- Keeps a hydraulic jack's lowering speed at 40 mm/s under any load, by throttling the oil that leaves: 20.3 cm³/s.
- Datum: the spool's inlet end at rest, where it leans on a 118 degree drilled cone at 7.8 mm diameter.
- Steel cage: 9 mm bore with a stop at 20 mm. Four opposed 2.5 mm ports, centred at 17.7 mm, lead to the outlet.
- Spring: 6.4 mm outside, far end at 24 mm. It pushes toward the inlet with 11.4 N when 21.5 mm long, and gains 1.43 N/mm.
- Oil: about 870 kg/m³, up to 99 bar, filtered only by a 150 µm gauze.
- 4,000 a year.

The spool is a cup with a measuring orifice in its crown. A 1.3 mm hole has 1.33 mm², so 20.3 cm³/s runs through at 15.3 m/s. With a flow coefficient of 0.65 the drop is 870 / 2 x (15.3 / 0.65)², or 2.4 bar. On the 8.97 mm spool that is 15 N, which the spring balances after about 2.6 mm of travel.

So the skirt must nearly cover the ports at that point. At 16 mm long it starts about 0.5 mm short of them and shuts them after 3 mm. More flow closes the ports, less opens them. The crown is 2.5 mm thick, which sets the spring's 21.5 mm.

C45 is turned, hardened to 50 HRC and ground to 0.03 mm of play. Three shallow grooves even out the pressure round it, so it doesn't stick to one side. The skirt's outer edge does the metering and stays sharp.

CAD program (build123d, mm):

```python
"""Regulator spool."""

from build123d import *

EDGE = 0.3
SPOOL_D, SPOOL_PLAY, SPOOL_L = 9, 0.03, 16
SPOOL_NOSE_D, SPOOL_NOSE, SPOOL_BORE, SPOOL_CROWN, ORIFICE_D = 7.8, 1.5, 6.8, 2.5, 1.3
BALANCE_D, BALANCE_W, BALANCE_AT = 8.4, 0.6, (4, 7, 10)  # grooves that even the pressure round the land


class Turned(BasePartObject):
    """A solid of revolution about z, from the (diameter, z) corners of its section."""

    def __init__(self, *corners, mode=Mode.ADD):
        outline = Wire.make_polygon([(d / 2, 0, z) for d, z in corners])
        super().__init__(Solid.revolve(Face(outline), 360, Axis.Z), mode=mode)


def groove(d0, d1, z, width):
    Turned((d0, z), (d1, z), (d1, z + width), (d0, z + width), mode=Mode.SUBTRACT)


def rims(part, *where):
    """The circular edges at these (diameter, z)."""
    circles = part.edges().filter_by(GeomType.CIRCLE)
    return [e for e in circles for d, z in where if abs(2 * e.radius - d) < 1e-4 and abs(e.arc_center.Z - z) < 1e-4]


d = SPOOL_D - SPOOL_PLAY
with BuildPart() as spool:
    Turned(
        (ORIFICE_D, 0), (SPOOL_NOSE_D, 0), (SPOOL_NOSE_D, SPOOL_NOSE), (d, SPOOL_NOSE),
        (d, SPOOL_L), (SPOOL_BORE, SPOOL_L), (SPOOL_BORE, SPOOL_CROWN), (ORIFICE_D, SPOOL_CROWN),
    )
    chamfer(rims(spool, (d, SPOOL_NOSE), (SPOOL_BORE, SPOOL_L)), EDGE)  # the skirt's outer edge meters, and stays sharp
    for z in BALANCE_AT:
        groove(BALANCE_D, SPOOL_D, z, BALANCE_W)

result = spool.part
```
